Hoses, drain, mains and warm air all pass through this rear wall of a 200 mm wide chiller, its outer face 410 behind the front; positions are mm right of centre, seen from the front/above the bench. Bushes with 19 mm spigots sit at 70/442, −8/442 and 72/49.5, a mains inlet with a 27.1 × 47.1 mm body at −62/58 with M3 screws 20 either side, and an M4 earth stud at −85/104; base and shelf hold the wall with M4 at ±60/21 and ±60/326. Through it 250 m³/h must escape between inlet and shelf (underside 315) without admitting a 12 mm finger; side panels end 387.5 back, and the lid, underside 463, passes 0.25 outside its flanks with 1 mm inside bends and is fixed there with M3, 397.5 back and 456.5 high; 600 a year.

Air needs a large field in this wall, and the finger rule limits each opening. I use 80 upright slots of 5 × 34 mm, far too narrow for a 12 mm finger. Together they open 132 cm², so 250 m³/h leaves at 0.0694/0.0132 = 5.3 m/s. Webs of 3 and 4 mm are at least three times the sheet's thickness; punching needs one thickness or more. The slots start 49 mm above the inlet's opening and end 36 mm under the shelf.

The sheet is 1 mm DC01, punched, folded and powder-coated. Its sides return 22 mm forward round 5 mm corners, up to the side panels. They stop 1 mm below the rear face's top edge, because the lid's bends would foul them.

The bushes get 19.5 mm holes and the inlet an opening of 27.5 × 47.5 mm. Inlet and lid screws hold in M3 clinch nuts, in 4.2 mm holes, as the sheet itself gives only two turns. The M4 screws pass through 4.8 mm holes.

The model, in FreeCAD:

```python
"""Rear panel. Its returns show beside the side panels."""

import FreeCAD as App
import Part
from FreeCAD import Vector

WIDTH, DEPTH, HEIGHT = 200, 410, 455
SKIN, PLATE = 1, 1.5  # outer panels, chassis
FOOT_H = 10
HALF, BOTTOM = WIDTH / 2, FOOT_H - SKIN
TOP = BOTTOM + HEIGHT
REAR_R = 5
REAR_SEAM = 388
SLOT, SLOT_PITCH, SLOT_COUNT, SLOT_Z = (5, 34), (8, 38), (20, 4), 205  # rear air outlet, well above the mains inlet
DECK = FOOT_H + PLATE
SHELF_Z = 316.5
CLINCH_D = 4.2
CLEAR = {3: 3.6, 4: 4.8}  # ISO 273 coarse, for holes across bends
LOW_TUBE = 49.5
BUSH_SPIGOT = (19, 0.8)
PORT_Z = 442
PORT_X = (70, -8)
DRAIN_X = 72
INLET_CUT, INLET_SCREWS = (27.5, 47.5), 40  # IEC 60320 C14 with fuse and switch
LEFT = Vector(-1, 0, 0)
BACK = Vector(0, 1, 0)
SIDES = (-1, 1)

INLET_AT = Vector(-62, DEPTH, 58)
BUSH_AT = [Vector(x, DEPTH, z) for x, z in ((PORT_X[0], PORT_Z), (PORT_X[1], PORT_Z), (DRAIN_X, LOW_TUBE))]
EARTH_AT = Vector(-85, DEPTH, 104)
REAR_FIX = [Vector(s * 60, DEPTH - SKIN, z + 9.5) for z in (DECK, SHELF_Z) for s in SIDES]
LID_FIX = [Vector(s * HALF, 397.5, TOP - 7.5) for s in SIDES]
INLET_FIX = [INLET_AT + Vector(s * INLET_SCREWS / 2, 0, 0) for s in SIDES]


def block(inset):
    """Block with rounded rear corners, inset from the outside of the panel."""
    box = Part.makeBox(WIDTH - 2 * inset, DEPTH - inset - REAR_SEAM, TOP - SKIN - BOTTOM,
                       Vector(-HALF + inset, REAR_SEAM, BOTTOM))
    corners = [e for e in box.Edges if e.BoundBox.ZLength > HEIGHT / 2 and e.CenterOfMass.y > REAR_SEAM + 1]
    return box.makeFillet(REAR_R - inset, corners)


def slot(x, z):
    """Cutter for an upright slot centred at x, z."""
    r = SLOT[0] / 2
    h = SLOT[1] / 2 - r
    y = DEPTH + SKIN
    a, b = Vector(x + r, y, z - h), Vector(x + r, y, z + h)
    c, d = Vector(x - r, y, z + h), Vector(x - r, y, z - h)
    wire = Part.Wire([
        Part.LineSegment(a, b).toShape(),
        Part.Arc(b, Vector(x, y, z + h + r), c).toShape(),
        Part.LineSegment(c, d).toShape(),
        Part.Arc(d, Vector(x, y, z - h - r), a).toShape(),
    ])
    return Part.Face(wire).extrude(BACK * (-3 * SKIN))


def holes(places, d, axis=BACK, depth=4):
    return [Part.makeCylinder(d / 2, 2 * depth, p - axis * depth, axis) for p in places]


part = block(0).cut(block(SKIN))
part = part.cut(Part.makeBox(WIDTH, DEPTH - REAR_R - REAR_SEAM, 2 * SKIN,
                             Vector(-HALF, REAR_SEAM, TOP - 2 * SKIN)))  # room for the lid's bends

cutters = [
    slot((i - (SLOT_COUNT[0] - 1) / 2) * SLOT_PITCH[0], SLOT_Z + (j - (SLOT_COUNT[1] - 1) / 2) * SLOT_PITCH[1])
    for i in range(SLOT_COUNT[0])
    for j in range(SLOT_COUNT[1])
]
cutters.append(Part.makeBox(INLET_CUT[0], 3 * SKIN, INLET_CUT[1],
                            INLET_AT - Vector(INLET_CUT[0] / 2, 2 * SKIN, INLET_CUT[1] / 2)))
cutters += holes(BUSH_AT, BUSH_SPIGOT[0] + 0.5)
cutters += holes(REAR_FIX, CLEAR[4])
cutters += holes([EARTH_AT], 4)
cutters += holes(INLET_FIX, CLINCH_D)
cutters += holes(LID_FIX, CLINCH_D, LEFT)

result = part.cut(cutters)
Part.show(result)
```
